Our vacuum pump's housing has two DN 100 PN 16 outlets, one facing down and one sideways. Each plant connects one of them. Design the piece that shuts the other; it must fit either.

Both flanges are Ø220 and flat, with a bore of 100 mm at most. An O-ring lies in the flange, in a groove from Ø112 to Ø122.8. Eight M16 threads on Ø180 straddle the centre lines.

The lower flange stands only 25 mm above the skid. The piece and whatever holds it must fit in that height.

Inside is solvent vapour, normally under vacuum, but the closure must bear 16 bar. The outside stands in a plant room at 5 to 40 °C. We build 300 pumps a year with one piece each.

The 25 mm under the lower outlet decides the thickness. M16 hexagon heads take 10 mm, so a 12 mm plate leaves 3 mm above the skid.

That is strong enough for 16 bar. Even taken as a disc resting loosely on the bolt circle, with pressure over all of it, it sees 1.24 × 1.6 × (90 / 12)² = 112 MPa, under half the yield of S235. Pressure out to the groove's rim pushes with 1.6 × π/4 × 122.8² = 19 kN, or 2.4 kN a bolt.

The O-ring's groove is in the flange, so the blank needs only a flat face. It is turned from a sawn slice of mild steel; a plain disc doesn't repay a casting pattern. The eight Ø18 holes are drilled in a jig. With no feature that belongs to one outlet, the same blank fits both. The rim is chamfered 1 mm at the sealing face and 2 mm outside.

CAD program (CadQuery, mm):

```python
"""Side blank. Blank flange DN 100 PN 16; it fits either outlet."""

import cadquery as cq

LEAD_IN = 1
BEVEL = 2
CLEAR = {4: 4.5, 5: 5.5, 6: 6.6, 8: 9, 10: 11, 12: 14.5, 16: 18}
OUTLET_D = 220
OUTLET_PCD = 180
BLANK_T = 12  # under the bottom outlet its bolts' heads clear the floor by 3


def bolt_circle(workplane, pcd, count, start=None):
    """Places on a circle; they straddle the axes unless a start angle is given."""
    start = 180 / count if start is None else start
    return workplane.polarArray(pcd / 2, start, 360, count)


blank = (
    cq.Workplane("XY")
    .circle(OUTLET_D / 2)
    .extrude(BLANK_T)
    .faces("<Z")
    .edges()
    .chamfer(LEAD_IN)
    .faces(">Z")
    .edges()
    .chamfer(BEVEL)
)
blank = bolt_circle(
    blank.faces(">Z").workplane(origin=(0, 0, 0)), OUTLET_PCD, 8
).hole(CLEAR[16])

result = blank
```
